A hand-turned swivel needs an end stop so that its air hoses don't wind up. Your piece turns with the lower half and meets a fixed rubber bumper from either side. It must leave at least 270° free.

Datum: the swivel axis and the top face of the turning flange. The piece stands 53 mm from the axis. There the flange, 12 mm thick, has a 12.5 mm hole, and a second 12 mm plate below it is tapped M12. The fixed hub has a radius of 41 mm. The bumper is 22 mm across, also 53 mm from the axis, and hangs from 91 down to 75 mm above the flange. The fixed base begins at 96 mm.

The operator can push with 100 N at 461 mm from the axis. The piece is fitted before the base goes on above it, and must still be open to tightening from the side afterwards. Indoor use, 20 a year.

The push gives 46 N m, which is 890 N at the bumper. It acts about 81 mm above the flange, so the foot sees 72 N m.

I turn the peg from 22 mm bright bar. That leaves 1 mm to the hub and 312° of swing, and the bending stress is only 69 MPa. The stud decides the material. To keep a 22 mm seat from opening under 72 N m, the M12 needs about 20 kN of preload. That is 237 MPa over its 84 mm², right at mild steel's yield, so I choose 42CrMo4.

The stud is 23.5 mm long: through the flange, then 11.5 mm into the tapped plate without coming out below. The peg is 88 mm tall. It overlaps the bumper by 13 mm and stays 8 mm under the base. An 8 mm cross hole, 60 mm up, takes a tommy bar, since no spanner reaches down from above.

The part in CadQuery (millimetres):

```python
"""Stop peg, about its own axis, 53 mm from the swivel's; z = 0 is the top face of the turning flange."""

import cadquery as cq

SWIVEL_FLANGE_T = 12
PEG_D = 22
PEG_L = 88
PEG_TOMMY = (8, 60)
PEG_THREAD, PEG_STUD = 12, 2 * SWIVEL_FLANGE_T - 0.5           # through the turning flange into the tapped plate below


def make_stop_peg():
    d, z = PEG_TOMMY
    peg = cq.Workplane("XY").circle(PEG_D / 2).extrude(PEG_L).faces(">Z").chamfer(1)
    stud = cq.Workplane("XY").circle(PEG_THREAD / 2).extrude(-PEG_STUD).faces("<Z").chamfer(1)
    tommy = cq.Workplane("YZ", origin=(0, 0, z)).circle(d / 2).extrude(PEG_D / 2, both=True)
    return peg.union(stud).cut(tommy)


result = make_stop_peg()
```
